On a robot's elbow sits a cast cable box, and it needs a lid that also carries a cable guide. Fitters take the lid off whenever a motor lead is changed.

From the middle of the box's mouth:
- The box is 94 x 118 mm outside, with 12 mm corners.
- Its opening is 84 x 108 mm, with 26 mm corners that leave metal for four M4 threads at ±38.5 and ±50.5 mm.
- A 1.5 mm rubber gasket lies between.
- The cable guide stands outside on a foot of 66 x 24 mm, its long side across the box. Two M4 screws at ±23 mm on the middle line hold it, with nuts inside.

A cable slides through the guide, 20 mm above the lid, along the box's height. If it snags, it may pull with 100 N. IP54, oily mist. Make 300 a year.

A flat plate is enough: the depth is in the box, and nothing needs bending. It is laser-cut from 3.42 mm mild steel and painted.

The outline is 93 x 117 mm with 11 mm corners, so the lid stays inside the box all round, by half a millimetre along the sides and 0.3 mm at the corners, and its edge doesn't catch a sleeve or a cable.

All six holes are 4.5 mm. The four at the corners follow the box's threads and press the gasket. The two on the middle line let the cable guide's screws through to their nuts.

A snagged cable bends the lid with 100 N x 20 mm = 2 Nm. Across the two guide holes the section is 84 x 3.42² / 6 = 164 mm³, so the stress is about 12 MPa.

CAD program (CadQuery, mm):

```python
"""Harness lid."""

import cadquery as cq

HARNESS_W = 90
HARNESS_H = 114
LID_T = 3.42
GUIDE_PITCH = 46
CLEAR = {3: 3.4, 4: 4.5, 5: 5.5, 6: 6.6, 8: 9, 10: 11, 12: 13.5, 16: 17.5}

LID_GUIDE = [(-GUIDE_PITCH / 2, 0), (GUIDE_PITCH / 2, 0)]  # screws of the cable guide

result = (
    cq.Workplane("XY")
    .box(HARNESS_W + 3, HARNESS_H + 3, LID_T, centered=(True, True, False))
    .edges("|Z")
    .fillet(11)
    .faces(">Z")
    .workplane()
    .rect(HARNESS_W - 13, HARNESS_H - 13, forConstruction=True)
    .vertices()
    .hole(CLEAR[4])
    .pushPoints(LID_GUIDE)
    .hole(CLEAR[4])
)
```
